The left drive wheel of an indoor robot swings on this arm, which also holds its gearbox. Datum: the wheel's axis; distances are ahead, behind and above.

Requirements:
- Hinge: a 12 mm pin, 150 ahead and 13 above, in a fork 24.3 wide. Two flanged bushes 12 × 14 × 9, flanges 1 thick.
- Gearbox on the inner face: 25 pilot, four tapped M4 holes on a 35 circle.
- Wheel hub on the outer face, in line with the gearbox: 44 register, four M4 on a 53 circle. The tyre's middle is 37 outboard of this face.
- Spring foot 54 behind: 18 mm spigot, flange bearing 33 above.
- The wheel travels 11 up and 11 down. The drop ends on a rubber ring 21.5 across, under the spring, its top 3 above the axis.
- Worst load: 441 N on the tyre with the arm against its upper stop, over the spring foot.
- 120 a year.

Gearbox and hub must share one axis, so both seats are milled in one piece of 6061-T6. The fork sets the thickness: 24.3 less two flanges and 0.3 of play leaves 22 mm.

From the hub's side I cut the outline, the 25 mm pilot bore, the 44 mm register (2.5 deep) and the pivot's 14 mm bore. The gearbox is tapped, so its screws also enter from there. Their heads sink into 14 mm deep counterbores, leaving 8 mm under them, and the hub covers them.

At full drop the arm turns 4.2 degrees, and over the ring's far edge, 214.75 mm from the pivot, it falls 15.8. The ear's underside therefore lies 3 + 15.8 = 18.8 mm above the axis.

At the upper stop the pivot takes 441 × 54/204 = 117 N. At the neck, 117 mm away and 22 × 20 mm, that bends with 9 MPa; the tyre, 48 mm outboard of the arm's middle, twists it with 21 N m, or 11 MPa. The 18 mm spring bore leaves 2 mm of wall on each side. Inside corners have a 4.5 mm radius for the cutter.

CAD program (CadQuery, mm):

```python
"""Drive carrier left."""

import math
import cadquery as cq

BASE_Z = 70
BASE_THICK = 4
BASE_TOP = BASE_Z + BASE_THICK
CLEAR = {3: 3.4, 4: 4.5, 5: 5.5, 6: 6.6, 8: 9}  # clearance holes, ISO 273 medium


def circle_of(diameter, count, start=0):
    return [(diameter / 2 * math.cos(turn := math.radians(start + 360 * k / count)), diameter / 2 * math.sin(turn)) for k in range(count)]


WHEEL_D = 150
AXLE_Z = WHEEL_D / 2
GEARBOX_SEAT = 8
GEARBOX_PILOT = 25
GEARBOX_HOLES = circle_of(35, 4, 45)
PIVOT_Y, PIVOT_Z, POST_Y, DROP, BUFFER_D, BUFFER_THICK = -150, 88, 54, 11, 21.5, 4
DROP_TURN = round(math.degrees(DROP / -PIVOT_Y), 2)
DROP_GAP = round((POST_Y + BUFFER_D / 2 - PIVOT_Y) * math.tan(math.radians(DROP_TURN)), 1)  # at the buffers
EAR_LOW = BASE_TOP + BUFFER_THICK + DROP_GAP - AXLE_Z
CARRIER_THICK = 22
CARRIER_HUB = 33
CARRIER_UNDER = -25
CARRIER_END = 67
SADDLE = 33
PIVOT_BOSS = 12
PIVOT_BUSH = (14, 9, 20, 1)
REGISTER_D = 44
REGISTER_DEEP = 2.5
HUB_HOLES = circle_of(53, 4, 45)
HUB_THREAD = 13
BUSH_D = 18


def make_drive_carrier_left():
    """The trailing arm: it holds gearbox and hub in line, with its pivot ahead and the spring's ear behind; y is up."""
    pivot = PIVOT_Y, PIVOT_Z - AXLE_Z
    nose = [(PIVOT_Y, pivot[1] + side * PIVOT_BOSS) for side in (-1, 1)]
    carrier = (
        cq.Workplane("XY")
        .moveTo(*nose[0])
        .lineTo(-CARRIER_HUB, pivot[1])
        .lineTo(-CARRIER_HUB, CARRIER_UNDER)
        .lineTo(CARRIER_HUB, CARRIER_UNDER)
        .lineTo(CARRIER_HUB, EAR_LOW)
        .lineTo(CARRIER_END, EAR_LOW)
        .lineTo(CARRIER_END, SADDLE)
        .lineTo(-CARRIER_HUB, SADDLE)
        .lineTo(*nose[1])
        .threePointArc((PIVOT_Y - PIVOT_BOSS, pivot[1]), nose[0])
        .close()
        .moveTo(*pivot)
        .circle(PIVOT_BUSH[0] / 2)
        .extrude(CARRIER_THICK)
    )
    carrier = carrier.faces("<Y").edges("|Z").fillet(6)
    carrier = (
        carrier.edges("|Z")
        .filter(lambda e: 0 < e.Center().y < SADDLE - 0.01 and abs(abs(e.Center().x) - CARRIER_HUB) < 0.01)
        .fillet(4.5)
    )
    carrier = (
        carrier.faces(">Z")
        .workplane(origin=(0, 0, CARRIER_THICK))
        .cboreHole(GEARBOX_PILOT, REGISTER_D, REGISTER_DEEP)
        .pushPoints(GEARBOX_HOLES)
        .cboreHole(CLEAR[4], 7.5, CARRIER_THICK - GEARBOX_SEAT)
        .pushPoints(HUB_HOLES)
        .hole(4, HUB_THREAD)
    )
    return (
        carrier.faces(">Y")
        .workplane(origin=(POST_Y, SADDLE, CARRIER_THICK / 2))
        .hole(BUSH_D, SADDLE - EAR_LOW + 5)
    )


result = make_drive_carrier_left()
```
